Each of four windows in a pool cleaner's debris chamber needs a plate that lets water out and keeps sand in. The window is 108 × 37.5 mm in a 2.5 mm wall. Datum: the wall's outer face, x from the window's middle, y from −13 to 24.5 mm in the window.

On the inner side the plate carries a welded PP mesh, 100 × 26 mm, centred at y 2. On the outer side it seats a soft flap, 116 wide from y −17 to 25, which a strip clamps with three 2.9 × 13 mm screws at y 20, x 0 and ±44. It goes in from outside, without access from within. When the cleaner is lifted, the contents push outward with 1.2 kPa; the pump can pull inward with 6 kPa. 120,000 a year.

Pushing in from outside with nothing to reach behind means a snap fit. I mould the plate in PP, which bends without cracking, and the PP mesh welds straight to it.

A 2 mm flange, 116 mm wide, lies on the outside of the wall and takes the pump's pull. The outward push is only 1.2 kPa × 4,050 mm² = 5 N, and two hooks hold that. They reach 0.8 mm behind the window's short edges, against 0.2 mm of side play, so they stay caught with the plate pushed to one side. Each hook stands in a gap of the plug's rim so that it can spring, and a small window in the flange lets the mould form its catch without a slide.

The wall leaves a hook only 2.6 mm from root to catch. One as thick as the rim, 1.6 mm, is too stubby to spring that far: 0.8 mm strains its root by 1.5 × 1.6 × 0.8 / 2.6² = 28%, and PP stands about 6%; the flange gives a little too, but not surely enough. So each hook is 0.4 mm thick, and the rim is cut away behind it. The plate goes in one end first and is pushed over to that end, so that only the second hook springs, by 0.6 mm: 1.5 × 0.4 × 0.6 / 2.6² = 5%. A hook 10 mm wide still bears its half of the push, even at the catch's tip: 2.5 N × 1.25 mm / (10 × 0.4² / 6) = 12 MPa, where PP yields at about 30.

Ten slots of 7.2 × 21 mm open 1,500 mm² behind the mesh, with 2.5 mm bars between them to back it. The small windows leave gaps up to 0.5 mm with the plate pushed to one side, to be tested with fine sand.

The part in build123d (millimetres):

```python
"""Drain plate."""

import math
from functools import cache
from build123d import *

CUT = Mode.SUBTRACT
SIDES = (-1, 1)
PILOT = 2.4
BOSS = 6.5
FLAP = (58, -17, 25)
STRIP_Y = 20
STRIP_SCREWS = (-44, 0, 44)
DRAIN_WINDOW = (54, -13, 24.5)
DRAIN_MESH_Y = 2
DRAIN_SLOTS = 10
DRAIN_SLOT = (7.2, 21)
DRAIN_PITCH = 9.7
DRAIN_BARB = 0.8  # how far a plate's hooks reach behind its window's edge


def slope(degrees):
    return math.tan(math.radians(degrees))


def peg(d, z0, z1, x=0, y=0, draft=0.6):
    """A round boss or core pin, d across at z0, that narrows toward z1."""
    plane = Plane((x, y, z0), z_dir=(0, 0, z1 - z0))
    tip = d / 2 - abs(z1 - z0) * slope(draft)
    return Solid.make_cone(d / 2, tip, abs(z1 - z0), plane) if draft else Solid.make_cylinder(d / 2, abs(z1 - z0), plane)


def ring(points, r=0):
    """A closed outline through points, with round corners."""
    wire = Wire.make_polygon(points)
    return wire.fillet_2d(r, wire.vertices()) if r else wire


def pad(x0, x1, y0, y1, z0, z1, r=0, draft=0.6):
    """A rib, pad or pocket that has these sizes at z0 and narrows toward z1."""
    (x0, x1), (y0, y1) = sorted((x0, x1)), sorted((y0, y1))
    steps = ((z0, 0), (z1, abs(z1 - z0) * slope(draft)))
    return Solid.make_loft([ring([(x0 + e, y0 + e, z), (x1 - e, y0 + e, z), (x1 - e, y1 - e, z), (x0 + e, y1 - e, z)], r and r - e) for z, e in steps], True)


def outline(runs, place):
    """A closed outline from runs: a single point is a corner, a list of points a smooth curve. place puts each in space."""
    runs = [[Vector(place(*p)) for p in (run if isinstance(run, list) else [run])] for run in runs]
    edges = []
    for run, after in zip(runs, runs[1:] + runs[:1]):
        if len(run) > 1:
            edges.append(Edge.make_spline(run))
        if (run[-1] - after[0]).length > 1e-6:
            edges.append(Edge.make_line(run[-1], after[0]))
    return Wire(edges)


def along_y(runs, y0, y1):
    """An (x, z) outline drawn out from y0 to y1."""
    return Solid.extrude(Face(outline(runs, lambda x, z: (x, y0, z))), (0, y1 - y0, 0))


@cache
def make_drain_plate():
    # grid in a window of the tub, which backs the drain's mesh and seats its flap; it lies on the wall at z = 0
    x, y0, y1 = DRAIN_WINDOW
    with BuildPart() as plate:
        add(pad(-FLAP[0], FLAP[0], FLAP[1] + 0.5, FLAP[2] + 1, 0, 2, 3, 0))
        add(pad(-x + 0.2, x - 0.2, y0 + 0.2, y1 - 0.2, 0, -2.4, 3))
        add(pad(-x + 1.8, x - 1.8, y0 + 1.8, y1 - 1.8, 0, -3, 1.4, -0.6), mode=CUT)
        with Locations((0, DRAIN_MESH_Y)), GridLocations(DRAIN_PITCH, 0, DRAIN_SLOTS, 1):
            Box(*DRAIN_SLOT, 6, mode=CUT)
        with Locations([(at, STRIP_Y) for at in STRIP_SCREWS]):
            add(peg(BOSS, 1, -10))
            add(peg(PILOT, 2, -8.5), mode=CUT)
        for s in SIDES:  # snap hooks in gaps of the rim, 0.4 thick so that they spring, with the windows that mould them
            add(pad(s * (x - 3), s * (x + 0.1), -3.2, 9.2, 0, -3, 0, -1), mode=CUT)
            add(along_y([(s * a, b) for a, b in ((x - 0.7, 0), (x - 0.2, 0), (x - 0.2, -2.6), (x + DRAIN_BARB, -2.6), (x + DRAIN_BARB, -3.2), (x - 0.2, -5.2), (x - 0.6, -5.2))], -3, 9) & pad(-60, 60, -2, 8, 1, -7, 0, 1))
            add(pad(s * (x - 0.25), s * (x + 1.2), -2, 8, -2.6, 3, 0, -1), mode=CUT)
    return plate.part


result = make_drain_plate()
```
